In a servo motor the outer ring of the front bearing must be held against its shoulder, even when a thrust of 200 N pushes the shaft rearward. The bearing is 52 mm across and its rear face is z = 0; it stands 0.2 mm out of a 72 mm hub when 15.00 mm wide and 0.08 mm at its least width, its outer ring begins at a diameter of 43.4 mm, and the inner ring and a 32 mm shaft collar turn inside that. The hub has four M4 threads on a 62 mm circle, the winding begins 9.5 mm behind the bearing and the screws' 4 mm heads must fit in that room too, and 800 motors are built a year.

A flat ring does the whole job, so the cap is laser-cut from S355 sheet, deburred and plated. Steel suits it because it works as a spring: the screws draw its rim down toward the hub while its inner edge rests on the bearing. Since the bearing always stands out by at least 0.08 mm, the ring is clamped at every width, without shims.

The bore is 46 mm. It bears on the outer ring alone, over about 2 mm inside that ring's 1 mm corner, and keeps clear of everything that turns. The outside matches the hub's 72 mm.

The sheet is 3 mm, 3.04 over its plating. With the screw heads that makes 7.0 mm, and 2.5 mm stays free before the winding. Four 4.5 mm holes clear the screws and leave 2.7 mm to the rim.

The model, in CadQuery:

```python
"""Bearing cap."""

import math
import cadquery as cq

CLEARANCE = {3: 3.4, 4: 4.5, 5: 5.5}
CAP_T = 3.04
CAP_CIRCLE = 62
FRONT_HUB_D = 72
FRONT_RELIEF_D = 46


def polar(r, angle):
    return r * math.cos(math.radians(angle)), r * math.sin(math.radians(angle))


def pinwheel(x, y):
    return [(x, y), (-y, x), (-x, -y), (y, -x)]


CAP_SCREWS = pinwheel(*polar(CAP_CIRCLE / 2, 45))


def make_ring(bore, outside, width):
    """A flat ring, from z = 0 upward."""
    return cq.Workplane("XY").circle(outside / 2).circle(bore / 2).extrude(width)


cap = (
    make_ring(FRONT_RELIEF_D, FRONT_HUB_D, CAP_T)
    .faces(">Z")
    .workplane(origin=(0, 0, CAP_T))
    .pushPoints(CAP_SCREWS)
    .hole(CLEARANCE[4])
)

result = cap
```
